On each side of a helicopter's rotor head, an 8 mm hardened spindle is cushioned by rubber rings of 4 mm cord in a 15.2 mm bore with a 0.8 mm chamfer at its mouth, and tilts with them by up to 3°. This part presses the rings endwise and takes its support from a ball bearing, 8 × 16 × 5, whose inner ring is 10.6 mm across; the bearing's outer ring turns to and fro with the blade's pitch and must stay free. The rings end 22 mm from the rotor's middle, and the bearing starts at 24. The blade's pull doesn't pass through the part.

The two neighbours want different diameters within 2 mm of length. Toward the rubber the spacer is 13 mm across, which covers the cord beyond its 12 mm centre line, so the ring is pushed squarely and can't creep over the edge. It still stays clear of the bore's mouth when the spindle tilts by 3°.

Toward the bearing it steps down to 9.8 mm, less than the inner ring's 10.6, so it touches only that ring. Each step is 1 mm long, which leaves 1 mm of air between the wide part and the moving outer ring. An 8.1 mm bore slides over the spindle.

Only the rubber's preload acts on it, so strength decides nothing. Free-cutting brass doesn't score the spindle, and the part is turned, drilled and parted off to length.

The part in FreeCAD (millimetres):

```python
"""Spindle spacer. Its face on the rubber is z = 0, 22 mm from the rotor's middle; z points outward, to the bearing."""

import FreeCAD as App
import Part
from FreeCAD import Vector

SPINDLE_D = 8

flange = Part.makeCylinder(13 / 2, 1)
collar = Part.makeCylinder(9.8 / 2, 1, Vector(0, 0, 1))
bore = Part.makeCylinder((SPINDLE_D + 0.1) / 2, 2)

result = flange.fuse(collar).cut(bore).removeSplitter()
Part.show(result)
```
